Switchgear devices clip onto this piece, which sits at a chosen height on the front of a 45 mm wide busbar adapter. Datum: the adapter's middle and front face (mm).
- Device side: TH 35 profile to IEC 60715, 35 over the lips, lips 1 thick, 27 outside the trough, 7.5 high.
- Adapter side: two upright rows, 4.7 thick, outer faces at x ±18.3, necks behind them at ±16.8, with free depth behind the rows to 6.5.
- Screw holes in the rows at x ±15, pitch 5. Dimples of 2.6 diameter lie between them in the outer faces.
- Screws: 2.5 × 8, head 4.75 × 2; holes 7.2 deep.
- Height to be set in steps of 1.5 or less.
- It must not fall while its screws are out.
- Load 50 N down, 47 in front of the lips; 60,000 a year.

The rows offer a hole every 5 mm, and I need a step of 1.5 mm. Four holes a side, at -5, 2.5, 21.25 and 28.75 mm from the rail's middle line, differ by quarters of the pitch, so one pair fits every 1.25 mm. Two of them lie in the trough and two in a leg that runs 39 mm to one side.

Claws behind the rows' lips guide the rail, and two screws fix it. The seat under each head is 1.4 mm thick, so an 8 mm screw ends 6.6 mm deep. Two small pawls with 0.55 mm noses rub on the dimpled faces and hold a loose rail.

PA6-GF30 V0 insulates, and moulding gives profile, claws and pawls in one shot, with two slides for the side pockets. The 1 mm lip overhangs by 4 mm. The device pulls on it with 50 × 47 / 35 = 67 N, which over the full width is 36 MPa. A narrow device claw loads it more, which has to be tested.

CAD program (build123d, mm):

```python
"""Rail. Mounting rail, z from its middle line, legs upward."""

from build123d import *

HALF, HEIGHT, DEPTH = 22.5, 200, 50
WALL, DRAFT, PLAY = 2, 0.5, 0.2
SIDES = (-1, 1)
SHOULDER = 6.5
ROW_X = 15
ROW_OUT = 18.3
ROW_THICK = 4.7
ROW_NECK = 16.8
DIN_WIDE, DIN_HIGH, DIN_LIP, DIN_TROUGH = 35, 7.5, 1, 27
RAIL_HALF, PLATE, RAIL_FLOOR, RAIL_WEB, RECESS_D, LEG_X, LEG_END = 22.4, 2.5, 4, 1.7, 20, 11.2, 39
RAIL_HOLES = (-5, 2.5, 21.25, 28.75)  # one pair meets the rows every 1.25 mm
RAIL_POCKETS = [(-15.5, -9.5), (-7.5, -2.5), (2, 5.5), (12, 17), (19, 24), (26.5, 37.3)]
PAWL_Z, PAWL_WIDE, PAWL_NOSE, PAWL_AT = RAIL_POCKETS[-1], 1.4, 0.55, 35.6  # keeps a rail's place while its screws are out
GRIP_X, GRIP_Y, GRIP_Z = ROW_NECK + PLAY, (ROW_THICK + PLAY, SHOULDER - PLAY), (-9, -1)
SKIRT_X, RAIL_FACE = ROW_OUT + PLAY, -PLATE - DIN_HIGH
LIP_BACK, SCREW_HOLE, COUNTERBORE = RAIL_FACE + DIN_LIP, 2.8, 5.4
SCREW_SEAT = 1.4


def about(middle, size):
    return middle - size / 2, middle + size / 2


def front(y):
    """Sketch plane in x and z; it extrudes toward the front."""
    return Plane.XZ.offset(-y)


def drafted(x, y, z, pull="y", at=None):
    """Drafted pad over three spans. It narrows along its `pull` span, and is true to size at its start or `at`."""
    start, end = (x, y, z)["xyz".index(pull)]
    axis = getattr(Axis, pull.upper())
    neutral = Plane(axis.direction * (start if at is None else at), z_dir=axis.direction * (end - start))
    with BuildPart() as pad:
        with Locations(tuple((a + b) / 2 for a, b in (x, y, z))):
            Box(*(abs(b - a) for a, b in (x, y, z)))
        draft(pad.faces().filter_by(axis, reverse=True), neutral, DRAFT)
    return pad.part


def block(x, y, z, pull="y", at=None):
    add(drafted(x, y, z, pull, at))


def pocket(x, y, z, pull="y", at=None):
    add(drafted(x, y, z, pull, at), mode=Mode.SUBTRACT)


def prism(plane, corners, amount, both=False, mode=Mode.ADD):
    """A polygon, extruded along its plane's normal."""
    with BuildSketch(plane) as outline:
        Polygon(*corners, align=None)
    extrude(outline.sketch, amount, dir=plane.z_dir, both=both, mode=mode)


def rail_front_cores():
    """Windows in the trough, through which the grips are formed."""
    return [drafted((s * GRIP_X, s * (SKIRT_X + 0.3)), (-RAIL_FLOOR, GRIP_Y[0]), GRIP_Z, at=GRIP_Y[0]) for s in SIDES]


def rail_rear_cores():
    """Room behind both lips, between the legs."""
    return [drafted((-LEG_X, LEG_X), (0, LIP_BACK), (t * DIN_TROUGH / 2, t * (LEG_END + 1)), at=LIP_BACK) for t in SIDES]


def rail_side_cores(s):
    """Room behind both lips over the leg on side `s`, and the slits that free the pawl in the floor of its last pocket."""
    near, far = about(ROW_THICK / 2, PAWL_WIDE)
    slits = [((near - 1.2, near), PAWL_Z), ((far, far + 1.2), PAWL_Z), ((near - 1, far + 1), (PAWL_Z[1] - 1, PAWL_Z[1]))]
    return [*[drafted((s * RAIL_HALF, s * (LEG_X - 0.1)), (LIP_BACK, -PLATE), (t * (DIN_TROUGH - PLAY) / 2, t * (DIN_WIDE / 2 + 1)), "x")
              for t in SIDES],
            *[drafted((s * RAIL_HALF, s * (SKIRT_X - 1)), y, z, "x") for y, z in slits]]


across, inside = (-HALF - 1, HALF + 1), DIN_TROUGH - 2 * RAIL_WEB
with BuildPart() as rail:
    block(across, (GRIP_Y[1], RAIL_FACE), about(0, DIN_WIDE), at=RAIL_FACE)
    block(across, (GRIP_Y[1], -PLATE), (0, LEG_END))
    Box(2 * RAIL_HALF, DEPTH, HEIGHT, mode=Mode.INTERSECT)
    fillet(rail.edges().filter_by(Axis.Y, tolerance=1), 0.8)
    # Stepped trough with a round recess
    pocket(across, (RAIL_FACE, -RAIL_FLOOR - 1.5), about(0, inside))
    fillet(rail.edges().filter_by(Axis.X).group_by(Axis.Y)[0].sort_by(Axis.Z)[1:3], 1)
    pocket(across, (RAIL_FACE, -RAIL_FLOOR), about(0, inside - 2))
    with Locations((0, -RAIL_FLOOR, 0)):
        Cylinder(RECESS_D / 2, 1, rotation=(90, 0, 0), mode=Mode.SUBTRACT)
    # Underside: skirts beside the rows, open between the legs
    pocket((-SKIRT_X, SKIRT_X), (GRIP_Y[1], 0), (-DIN_WIDE, LEG_END + 1), at=0)
    pocket((-LEG_X, LEG_X), (0, -1.5), about(0, DIN_TROUGH - 2 * WALL))
    add(rail_rear_cores(), mode=Mode.SUBTRACT)
    for s in SIDES:
        prism(front(ROW_THICK / 2), [(s * (SKIRT_X - PAWL_NOSE), PAWL_AT), *[(s * (SKIRT_X + 0.1), z) for z in about(PAWL_AT, 1.3)]],
              1, both=True)
        add(rail_side_cores(s), mode=Mode.SUBTRACT)
        pocket(about(s * ROW_X, COUNTERBORE + PLAY), (RAIL_FACE + 2, -RAIL_FLOOR), about(0, inside), at=RAIL_FACE)
        for z in RAIL_POCKETS:
            pocket((s * RAIL_HALF, s * (SKIRT_X + 1.5)), (-0.7, ROW_THICK), z, "x")
        block((s * GRIP_X, s * (SKIRT_X + 1)), GRIP_Y, GRIP_Z)  # grip behind the row
    add(rail_front_cores(), mode=Mode.SUBTRACT)
    with Locations(front(-RAIL_FLOOR)):
        with Locations([(s * ROW_X, z) for s in SIDES for z in RAIL_HOLES]):
            CounterBoreHole(SCREW_HOLE / 2, COUNTERBORE / 2, RAIL_FLOOR - SCREW_SEAT, RAIL_FLOOR)

result = rail.part
```
